This part joins a drone's landing leg to the flat underside of its hub. From the hub's centre and that underside, M3 screws come at x = ±17.5, y = 58 and x = ±14, y = 68 mm; the hub's edge is at y = 71.5, and a cable tie's head reaches out to y = 52. The leg leans 19 degrees and ends in a tongue 10.5 mm wide, whose level top has an upright M4 thread at y = 64, 4 mm below the hub, and whose M3 cross bolt lies at y = 67.65, 17.35 mm below the hub. A hard landing pushes up with 74 N at y = 137, x = 119; 800 a year, used on grass and gravel.

The landing's sideways moment, 74 x 119 = 8.8 N m, decides the layout. Two thin ears alone would bend under it, so the leg's top is drawn flat against a 4 mm flange by an M4 screw. At 2.5 N m that screw pulls about 3 kN. The ears guide the tongue and hold the cross bolt.

I mill it from a 6061-T6 block, since flange and ears in one piece leave no joint at the corner. The flange is 42 mm wide and runs from y = 54, clear of the tie, to the hub's edge. The M4 head sinks into its top, so the hub still seats flat.

The ears are 2.5 mm thick and 10.6 mm apart, which gives the tongue 0.1 mm. They reach 21 mm down and leave 2 mm under the bolt hole. Their lower corners are chamfered by 2 mm.

CAD program (CadQuery, mm):

```python
"""Leg bracket. A fork on a flange, hung under the hub; x = y = 0 is the hub's centre, z = 0 is its underside, and the brief's y is -y here."""

from math import cos, radians, sin
import cadquery as cq

SHEET = 2
M4_CLEAR = 4.3
M4_SINK = 9
M3_CLEAR = 3.2
TOP_Z = 252
HUB_GAP = 20
DECK_Z = TOP_Z - SHEET - HUB_GAP  # upper face of the hub's lower plate, from the ground
BELLY_Z = DECK_Z - SHEET
TAB_END = 71.5
TAB_POSTS = [(17.5, 58), (14, 68)]
SKID_Y = 137
FOOT_D = 18.5
SKID_Z = FOOT_D / 2
SPLAY = 19
TONGUE_BOLT = 213
SEAT_Y = 64
BRACKET_HALF, BRACKET_FROM, BRACKET_FLANGE, BRACKET_CORNER = 21, 54, 4, 3
FORK_GAP, FORK_EAR, FORK_FROM, FORK_DROP, FORK_CHAMFER = 10.6, 2.5, 59, 21, 2


def leg_point(length):
    """y, and z from the ground, of a point so far up the leg's axis."""
    return -SKID_Y + length * sin(radians(SPLAY)), SKID_Z + length * cos(radians(SPLAY))


BRACKET_HOLES = [(s * x, -y) for x, y in TAB_POSTS for s in (1, -1)]
FORK_HOLE = (leg_point(TONGUE_BOLT)[0], leg_point(TONGUE_BOLT)[1] - BELLY_Z)
FORK_HALF = FORK_GAP / 2 + FORK_EAR

flange = (
    cq.Workplane("XY")
    .center(0, -(BRACKET_FROM + TAB_END) / 2)
    .rect(2 * BRACKET_HALF, TAB_END - BRACKET_FROM)
    .extrude(-BRACKET_FLANGE)
    .edges("|Z")
    .fillet(BRACKET_CORNER)
)
ears = (
    cq.Workplane("XY")
    .pushPoints([(s * (FORK_GAP + FORK_EAR) / 2, -(FORK_FROM + TAB_END) / 2) for s in (1, -1)])
    .rect(FORK_EAR, TAB_END - FORK_FROM)
    .extrude(-FORK_DROP)
)
fork_bolt = cq.Workplane("YZ").center(*FORK_HOLE).circle(M3_CLEAR / 2).extrude(FORK_HALF, both=True)

bracket = flange.union(ears).faces("<Z").edges("|X").chamfer(FORK_CHAMFER)
bracket = (
    bracket
    .copyWorkplane(cq.Workplane("XY"))
    .pushPoints(BRACKET_HOLES)
    .hole(M3_CLEAR)
    .copyWorkplane(cq.Workplane("XY"))
    .pushPoints([(0, -SEAT_Y)])
    .cskHole(M4_CLEAR, M4_SINK, 90)
    .cut(fork_bolt)
)

result = bracket
```
